- One of four plain wheels on which an oil-filled transformer is rolled into its bay.
- Rail: a steel channel with 70 mm between its flanges. Our transformers all have treads 64 mm wide.
- Axle: fixed, 25 mm in diameter, its centre 62.5 mm above the rail's running surface.
- The wheel turns inside an inverted channel, 68 mm wide inside, whose web is 69.5 mm above the axle's centre.
- Load: 43 kN on four wheels, or 10.8 kN each; 21.5 kN if uneven rails leave two carrying everything.
- It rolls a few metres at walking pace when a transformer is exchanged, and otherwise stands chocked for years.
- Ventilated outdoor bay, -45 to +40 °C.
- Quantity: 480 a year.

This wheel carries much and moves seldom, so it runs directly on its axle without a bearing. Even with two wheels carrying everything, the pressure in the bore is only 21 500 N/(25 x 67 mm) = 12.8 N/mm².

It is a solid disc of 125 mm, which sets the axle at its height of 62.5 mm and leaves 7 mm below the channel's web. A sawn blank is turned from both sides and bored, which suits a round part at 480 a year. C45 yields later than mild steel, which helps the tread where it meets the rail along a line.

The hub is 67 mm wide and leaves 0.5 mm a side in the channel, so the wheel stays upright. The tread is 1.5 mm lower than the hub on each side; only the small hub faces of 50 mm diameter can rub. In the rail the tread has 3 mm a side, and its edges are chamfered by 2 mm.

The bore of 25.2 mm turns freely on the axle and stays unpainted. Left dry, it would rust solid on the axle while the transformer stands for years, so it is coated with a water-resistant grease for -45 °C before the axle goes in. The axle's ends pick up grease on the way through; they are degreased before they are welded to the channel, in short runs with pauses so that the grease in the bore does not burn.

The part in CadQuery (millimetres):

```python
"""Transformer wheel."""

import cadquery as cq

WHEEL_D = 125
WHEEL_W = 64
WHEEL_BORE = 25.2
CARRIAGE_W = 80
CARRIAGE_T = 6


def turned(profile):
    """A round piece about Z from (diameter, z) corners."""
    return (
        cq.Workplane("XZ")
        .polyline([(d / 2, z) for d, z in profile])
        .close()
        .revolve(360, (0, 0, 0), (0, 1, 0))
    )


def wheel_profile():
    """One side, from the hub's face to the tread."""
    hub = CARRIAGE_W - 2 * CARRIAGE_T - 1
    return [(50, hub / 2), (50, WHEEL_W / 2), (WHEEL_D - 4, WHEEL_W / 2), (WHEEL_D, WHEEL_W / 2 - 2)]


half = [(WHEEL_BORE, wheel_profile()[0][1]), *wheel_profile()]

result = turned([(d, -z) for d, z in half] + half[::-1])
```
